- Lets a cook work one gas valve on a grill: push in 2.5 mm against up to 17 N, then turn 160° against about 0.1 N m.
- Datum: the panel's face.
- Stem: 6.35 mm round with a flat, 4.8 mm across the flat, ending 42.5 mm out. The flat is 18 mm long.
- On the panel round the stem: a 23 mm washer and a 16 mm nut, reaching 9 mm out with the threaded bush. They must be hidden, seen square to the panel.
- Also to be hidden: a 30 mm opening in the panel's label, which may sit 3.5 mm off the stem's axis.
- A 100 N sideways bump on the grip.
- Sun, rain, grease and radiant heat; the setting must be visible.
- 20,000 a year.

The knob has to hide things as well as turn. The label's opening can reach 18.5 mm from the stem, so a 46 mm skirt covers it with 4.5 mm to spare, seen square on. The rim stands 11 mm off the panel, and still 8.5 mm when pushed in.

I mould it in glass-filled nylon (PA6-GF30), for stiffness in the heat. It is cored from below to a 2.5 mm wall, with 3° draft outside.

- A grip bar, 14 to 17 mm thick, crosses the full top. At about 42 mm long, it needs only some 2.4 N at each end to turn the valve.
- The D-shaped socket is 15 mm deep and lies wholly on the stem's flat. It sits behind the grip, so a bump goes straight into the stem.
- The socket is 0.5 mm larger all round than the stem at its mouth, for a bought barbed spring clip. Its draft narrows this to 0.36 mm at the floor, so the clip's sheet may be at most 0.35 mm thick.
- A sunk line on the top, 1.6 by 5 mm, marks the setting. I fill it with white heat-resistant paint: bare black in a black knob, it would be too hard to see, and without it the bar at low looks only 20° away from off. The line is 0.5 mm deep, which keeps the paint out of reach of rubbing fingers.

The model, in FreeCAD:

```python
"""Knob. z = 0 is its rim, 11 mm out from the panel's face when not pushed in; z points away from the panel."""

from math import radians, tan
import FreeCAD as App
import Part
from FreeCAD import Vector


def slope(angle):
    return tan(radians(angle))


KNOB_D, KNOB_H, KNOB_DRAFT, KNOB_WALL = 46, 34, 3, 2.5
KNOB_GRIP, KNOB_BOSS_D, SOCKET_DRAFT, CLIP_T = 15, 11.5, 0.55, 0.5  # the D socket; CLIP_T is the room for its spring clip at the mouth
STEM_D = 6.35
STEM_FLAT = 4.8


def mirrored(*half):
    """A profile from its right half."""
    return [*half, *[(-x, z) for x, z in reversed(half)]]


def knob_form(inset):
    """A cone with a grip bar, and a shoulder that falls away on each side of it."""
    r = KNOB_D / 2 - inset
    cone = Part.makeCone(r, r - KNOB_H * slope(KNOB_DRAFT), KNOB_H)
    profile = mirrored((30, -10), (30, 12), (17, 18), (8.5, 21), (7, KNOB_H))
    points = [Vector(x, -KNOB_D, z) for x, z in profile]
    section = Part.Face(Part.makePolygon(points + points[:1]))
    if inset:
        section = section.makeOffset2D(-inset, join=2)
    bar = section.extrude(Vector(0, 2 * KNOB_D, 0))
    edges = [e for e in bar.Edges if abs(e.CenterOfMass.x) < 10 and abs(e.CenterOfMass.y) < 1]
    return cone.common(bar.makeFillet(0.8, edges))


mouth = KNOB_H - KNOB_WALL - KNOB_GRIP
boss = Part.makeCone(KNOB_BOSS_D / 2, KNOB_BOSS_D / 2 + 0.5, KNOB_GRIP + 0.5, Vector(0, 0, mouth))

r = STEM_D / 2 + CLIP_T
flat = STEM_FLAT - STEM_D / 2 + CLIP_T
narrowing = KNOB_GRIP * slope(SOCKET_DRAFT)
flat_side = Part.Face(
    Part.makePolygon(
        [
            Vector(-STEM_D, -STEM_D, mouth),
            Vector(-STEM_D, flat, mouth),
            Vector(-STEM_D, flat - narrowing, mouth + KNOB_GRIP),
            Vector(-STEM_D, -STEM_D, mouth + KNOB_GRIP),
            Vector(-STEM_D, -STEM_D, mouth),
        ]
    )
).extrude(Vector(2 * STEM_D, 0, 0))
socket = Part.makeCone(r, r - narrowing, KNOB_GRIP, Vector(0, 0, mouth)).common(flat_side)


def mark_outline(width, length, z):
    return Part.makePlane(width, length, Vector(-width / 2, 17 - length / 2, z)).OuterWire


# index mark, filled with white heat-resistant paint after moulding
draft = 2 * 0.5 * slope(15)
mark = Part.makeLoft(
    [mark_outline(1.6 - draft, 5 - draft, KNOB_H - 0.5), mark_outline(1.6, 5, KNOB_H)],
    True,
)

result = knob_form(0).cut(knob_form(KNOB_WALL)).fuse(boss).cut(socket).cut(mark).removeSplitter()
Part.show(result)
```
